Two belt drives in each robot forearm need a mount that carries a 12 kg servo motor and lets it shift 3 mm each way along x to tension the belt; at 300 robots that is 600 mounts a year. From the motor's axis, the aluminium forearm has a seat with four M8 threads at x ±82, y ±56, round an opening 140 x 138, which a notch 46 wide for the motor's plug carries on to x 85, in a trough 150 wide. The motor comes up through the opening with its flange face in the seat's plane: 130 square, spigot 110 x 4, four M8 clearance holes on a 145 circle. A 36 mm cam, pivoted at x 114 with a throw of 4, pushes the mount toward -x, the motor's shaft shoulder stands 22 above the seat, and the belt pulls with 1.4 kN at peak.

A flat plate does the whole job, so it is laser cut from 10 mm S235, milled in the middle and blackened. At 192 x 146 it rests 26 mm on the seat at each end of the opening, but only 11 mm at the plug's notch, and slides between the trough's walls with 2 mm either side.

Four slots of 15 x 9 give the M8 screws their 3 mm each way. Once tight, the screws hold by friction: 4 x 24 kN x 0.15 = 14 kN, ten times the belt's peak pull. The straight end at x 96 is the face that the cam pushes.

The laser leaves a 106 mm hole, which is then milled to 110 so that the motor's spigot is truly centred. The hole's 1 mm lead-in chamfer is on the underside, where the spigot enters; on the upper side it would guide nothing. But for this chamfer the plate is the same either way up, so it must be fitted with the chamfer down, toward the motor. The motor's screws come from below into threads in the plate. Ten millimetres gives an M8 x 20 its 8 mm of thread and stays 12 mm under the shaft's shoulder.

The model, in build123d:

```python
"""Motor plate."""

import math
from collections import namedtuple
from build123d import *

TOP = Plane.XY
UNDER = Plane((0, 0, 0), (1, 0, 0), (0, 0, -1))
STOCK = 3  # on the machined faces of a casting
LEAD_IN = 1  # chamfer at the mouth of a seat


def polar(r, angle, centre=(0, 0)):
    return centre[0] + r * math.cos(math.radians(angle)), centre[1] + r * math.sin(math.radians(angle))


def ring_of(r, count, first=0, step=None, centre=(0, 0)):
    return [polar(r, first + k * (step or 360 / count), centre) for k in range(count)]


def corners(x, y, centre=(0, 0)):
    return [(centre[0] + i * x, centre[1] + j * y) for i, j in ((1, 1), (-1, 1), (-1, -1), (1, -1))]


def outline(points):
    """A face in XY through corners (x, y) or (x, y, radius)."""
    if sum(a[0] * b[1] - b[0] * a[1] for a, b in zip(points, points[1:] + points[:1])) < 0:
        points = points[::-1]
    face = Face(Wire.make_polygon([p[:2] for p in points]))
    for x, y, radius in (p for p in points if len(p) > 2):
        face = face.fillet_2d(radius, [face.vertices().sort_by_distance((x, y, 0))[0]])
    return face


def oblong(length, width, radius, centre=(0, 0)):
    return [(*p, radius) for p in corners(length / 2, width / 2, centre)]


def prism(points, start, end, side=TOP, draft=0):
    """An outline drawn out from start to end; with draft it narrows on the way."""
    with BuildPart(mode=Mode.PRIVATE) as part:
        extrude(side.offset(start) * outline(points), amount=abs(end - start), dir=side.z_dir * math.copysign(1, end - start), taper=draft)
    return part.part


def turned(profile, side=TOP, at=(0, 0)):
    """A profile (radius, height) or (radius, height, corner radius), revolved about the side's z."""
    with BuildPart(mode=Mode.PRIVATE) as part:
        revolve(side * Pos(*at) * Rot(90, 0, 0) * outline(profile), Axis(side.from_local_coords((*at, 0)), side.z_dir))
    return part.part


def disc(radius, start, end, side=TOP, at=(0, 0), inside=0):
    return turned([(inside, start), (radius, start), (radius, end), (inside, end)], side, at)


PITCHES = {3: 0.5, 4: 0.7, 5: 0.8, 6: 1, 8: 1.25, 10: 1.5, 12: 1.75, 14: 1.5, 16: 2, 19: 1, 20: 2.5, 24: 3}
TAP_DRILL = {3: 2.5, 4: 3.3, 5: 4.2, 6: 5, 8: 6.8, 10: 8.5, 12: 10.2, 14: 12.5, 16: 14, 20: 17.5, 24: 21}
CLEARANCE = {3: 3.4, 4: 4.5, 5: 5.5, 6: 6.6, 8: 9, 10: 11, 12: 13.5, 16: 17.5}
COUNTERBORE = {5: 10, 6: 11, 8: 15, 10: 18, 12: 24, 16: 26}
DRILL_POINT = 118
Flat = namedtuple("Flat", "name z length width at stock", defaults=((0, 0), STOCK))
Seat = namedtuple("Seat", "name d z top at hole cored fit island", defaults=((0, 0), 0, False, False, 0))
Pocket = namedtuple("Pocket", "name length width radius z top at band", defaults=((0, 0), 0))
Groove = namedtuple("Groove", "name d z width at")
Holes = namedtuple("Holes", "name kind size points z depth sunk through", defaults=(0, False))


def drilled(holes):
    """Diameter and full depth of the drill."""
    if holes.kind == "tap":
        return TAP_DRILL[holes.size], holes.depth + 3 * PITCHES[holes.size]
    if holes.kind == "ream":
        return holes.size - 0.15, holes.depth
    return CLEARANCE[holes.size] if holes.kind == "clear" else holes.size, holes.depth


def hole_profile(holes):
    d, deep = drilled(holes)
    mouth, r = holes.z + 0.5, d / 2 if holes.kind == "clear" else holes.size / 2
    profile = [(0, mouth), (r, mouth)]
    if holes.sunk:
        wide = COUNTERBORE[holes.size] / 2
        profile = [(0, mouth), (wide, mouth), (wide, holes.z - holes.sunk), (r, holes.z - holes.sunk)]
    if holes.through:
        return profile + [(r, holes.z - holes.depth - 1), (0, holes.z - holes.depth - 1)]
    if r > d / 2:
        profile += [(r, holes.z - holes.depth)] + [(d / 2, holes.z - holes.depth)] * (deep > holes.depth)
    return profile + [(d / 2, holes.z - deep), (0, holes.z - deep - d / 2 / math.tan(math.radians(DRILL_POINT / 2)))]


def machine(cuts):
    """Takes faces, seats, pockets and holes off the part that is being built."""
    faces, bores = [], []
    for side, features in cuts:
        for f in features:
            if isinstance(f, Flat):
                faces.append(prism(corners(f.length / 2, f.width / 2, f.at), f.z, f.z + f.stock + 1, side))
            elif isinstance(f, Seat):
                r, inner = f.d / 2, f.island / 2
                wall = [(r, f.top - LEAD_IN), (r + LEAD_IN + 0.2, f.top + 0.2)] if f.fit else [(r, f.top + 0.2)]
                faces.append(turned([(inner, f.z), (r, f.z), *wall, (inner, f.top + 0.2)], side, f.at))
            elif isinstance(f, Groove):
                faces.append(disc(f.d / 2, f.z, f.z + f.width, side, f.at))
            elif isinstance(f, Pocket):
                faces.append(prism(oblong(f.length, f.width, f.radius, f.at), f.z, f.top + 0.2, side))
            else:
                bore = turned(hole_profile(f), side)
                bores += [Pos(side.x_dir * x + side.y_dir * y) * bore for x, y in f.points]
    for cutters in filter(None, (faces, bores)):
        add(cutters, mode=Mode.SUBTRACT)


Shaft = namedtuple("Shaft", "d length key depth keyway screw washer")  # key: width, height, length (DIN 6885); depth in the shaft; keyway: its floor in the hub, from the axis
SMALL_SHAFT = Shaft(19, 22.5, (6, 6, 20), 3.5, 12.3, 8, (28, 3))
Motor = namedtuple("Motor", "side flange pilot circle screw stator brake encoder encoder_side collar_d collar shaft plug")
WRIST_MOTOR = Motor(130, 12, 110, 145, 8, 125, 45, 30, 124, 25, 22, SMALL_SHAFT, (36, 16, 62, 124))


def motor_screws(motor, turn=0, at=(0, 0)):
    return ring_of(motor.circle / 2, 4, 45 + turn, centre=at)


PLATE, PLATE_SCREWS, PLATE_SLIDE = (192, 146, 10), corners(82, 56), 3
Plate = namedtuple("Plate", "thick outline windows holes cuts", defaults=((),))
MOTOR_PLATE = Plate(PLATE[2], oblong(*PLATE[:2], 12), [oblong(CLEARANCE[8] + 2 * PLATE_SLIDE, CLEARANCE[8], 4.4, p) for p in PLATE_SCREWS], [((0, 0), WRIST_MOTOR.pilot - 4)],
                    [Seat("motor pilot", WRIST_MOTOR.pilot, -0.5, PLATE[2], hole=WRIST_MOTOR.pilot - 4, fit=True),
                     Holes("motor screws", "tap", WRIST_MOTOR.screw, motor_screws(WRIST_MOTOR), PLATE[2], PLATE[2], through=True)])  # it slides on its slots


def plate_face(plate):
    with BuildSketch(mode=Mode.PRIVATE) as blank:
        add(outline(plate.outline))
        for window in plate.windows:
            add(outline(window), mode=Mode.SUBTRACT)
        for at, d in plate.holes:
            with Locations(at):
                Circle(d / 2, mode=Mode.SUBTRACT)
    return blank.face()


plate = MOTOR_PLATE

with BuildPart() as piece:
    extrude(plate_face(plate), amount=plate.thick)
    machine([(UNDER.offset(-plate.thick), plate.cuts)])  # from below, where the motor's spigot enters

result = piece.part
```
